Each end of a gripper's jaw guide must be closed round a sliding shaft, against coolant at IP67. 1,600 closures a year. Datum: the shaft's axis on the housing's end face, with x towards the fingers and z through the thickness; sizes in mm.

- Housing face: from x -19 to 22 and z -25 to 25, with 2 mm chamfers on its two front corners.
- M3 threads at x ±14.5, z ±21. Two 3 mm dowels stand out 4 at x 0, z ±21.
- A rubber ring, 32 inside and 36.2 outside, stands 0.2 proud of the face and must be pressed flush.
- Shaft: 30 mm, hard chromed, sliding 10; it needs a seal that also wipes off swarf, concentric with it. With the jaw open, the shaft's full diameter starts 4.6 outside the housing's face.
- A tool carrier on the shaft comes within 11 of the housing's face when closed.

Eleven millimetres of room leaves space for a 10.5 mm cap and a 0.5 mm gap to the carrier. That is enough for a 30 x 36 x 4.5 mm lip seal with its own wiper, in a closed groove. The groove starts 4.8 mm from the inner face, just past the shaft's inner end when open, and leaves a 1.2 mm lip outside. The seal is folded in from the inner face, over a 30° lead-in.

The cap bears on the housing's metal and presses the rubber ring flush, so the screws can't change the squeeze. One dowel sits in a round hole and the other in a slot 0.6 mm longer than the pin. Together they hold the seal on the shaft's axis without fighting over their spacing.

The bore is 31 mm, so the shaft touches only the seal. The screw heads are sunk. The cap is milled from 7075 and hard anodised, with seal groove, dowel hole and slot cut in one set-up. The dowel hole and slot are plugged for anodising: a 0.025 mm coat, half of it growing outward, would narrow both by 0.025 mm, and the 3 m6 pins would no longer slip in.

The part in OpenSCAD (millimetres):

```openscad
/* End cap. Origin: the jaw's axis on the gasket face. */

$fn = 96;
eps = 0.01;

CLEAR_M3 = 3.4;  // ISO 273 medium
DOWEL_SEAT = 5;
// the second dowel of a pair lies in a slot, so much longer and wider than it
DOWEL_SLOT = 0.6;
DOWEL_SLOT_PLAY = 0.02;
EDGE = 0.5;  // how far the bore's inner mouth widens on each side
LEAD_IN = 0.3;  // chamfers on its outer mouth and the dowel holes
EASE = 30;  // angle of the seal's lead-in, from the bore's axis
THICK = 50;
TOP = THICK / 2;
GUIDE_X = 49;
JAW_X = 68;
FRONT_X = 90;
FRONT_CHAMFER = 2;
CAP_T = 10.5;
CAP_CHAMFER = 1.2;
CAP_CBORE = 6;
CAP_CBORE_DEPTH = 4;
CAP_SCREW_X = 14.5;
CAP_SCREW_Z = 21;
CAP_SCREWS = [for (x = [-CAP_SCREW_X, CAP_SCREW_X], z = [-CAP_SCREW_Z, CAP_SCREW_Z]) [x, z]];
CAP_DOWELS = [[0, -CAP_SCREW_Z], [0, CAP_SCREW_Z]];  // they centre the lip seal on its jaw
CAP_DOWEL_D = 3;
// groove for a 30 x 36 x 4.5 lip seal
CAP_BORE = 31;
LIP_D = 36;
LIP_W = 4.5;
LIP_Y = 4.8;

// The plane at y, facing -y; its sketch coordinates are x and z.
module sideways(y)
    translate([0, y, 0]) rotate([90, 0, 0]) children();

// Children at each spot (x, z) of the plane at y, their z axis along way * y.
module on_y(y, spots, way = 1)
    for (p = spots)
        translate([p[0], y, p[1]]) rotate([-90 * way, 0, 0]) children();

// A hole down from the origin, with a lead-in chamfer if it takes a pin;
// slot is the distance between the centres of its ends.
module hole(d, depth, lead = 0, slot = 0) {
    hull()
        for (s = [-1, 1])
            translate([0, s * slot / 2, -depth])
                cylinder(h = depth + eps, d = d);
    if (lead > 0)
        hull()
            for (s = [-1, 1])
                translate([0, s * slot / 2, -lead])
                    cylinder(h = lead + eps, r1 = d / 2, r2 = d / 2 + lead + eps);
}

// Corners (x from the jaw's axis, z) of the guide section's end.
module cap_outline() {
    rear = GUIDE_X - JAW_X;
    front = FRONT_X - JAW_X;
    c = FRONT_CHAMFER;
    polygon([
        [rear, -TOP], [front - c, -TOP], [front, c - TOP],
        [front, TOP - c], [front - c, TOP], [rear, TOP]
    ]);
}

module cap_body()
    hull() {
        sideways(CAP_T - CAP_CHAMFER)
            linear_extrude(CAP_T - CAP_CHAMFER) cap_outline();
        sideways(CAP_T)
            linear_extrude(CAP_T) offset(delta = -CAP_CHAMFER) cap_outline();
    }

// The bore with its eased inner mouth, seal groove and outer lead-in.
module seal_bore() {
    r = CAP_BORE / 2;
    rotate_extrude()
        polygon([
            [0, -eps],
            [r + EDGE + eps * tan(EASE), -eps],
            [r, EDGE / tan(EASE)],
            [r, LIP_Y],
            [LIP_D / 2, LIP_Y],
            [LIP_D / 2, LIP_Y + LIP_W],
            [r, LIP_Y + LIP_W],
            [r, CAP_T - LEAD_IN],
            [r + LEAD_IN + eps, CAP_T + eps],
            [0, CAP_T + eps]
        ]);
}

difference() {
    cap_body();
    on_y(CAP_T, CAP_SCREWS) {
        hole(CAP_CBORE, CAP_CBORE_DEPTH);
        hole(CLEAR_M3, CAP_T + eps);
    }
    // bore and lip seal groove; a hole for one dowel, and a slot toward it for the other
    on_y(0, [[0, 0]])
        seal_bore();
    on_y(0, [CAP_DOWELS[0]], -1)
        hole(CAP_DOWEL_D, DOWEL_SEAT, LEAD_IN);
    on_y(0, [CAP_DOWELS[1]], -1)
        hole(CAP_DOWEL_D + DOWEL_SLOT_PLAY, DOWEL_SEAT, LEAD_IN, DOWEL_SLOT - DOWEL_SLOT_PLAY);
}
```
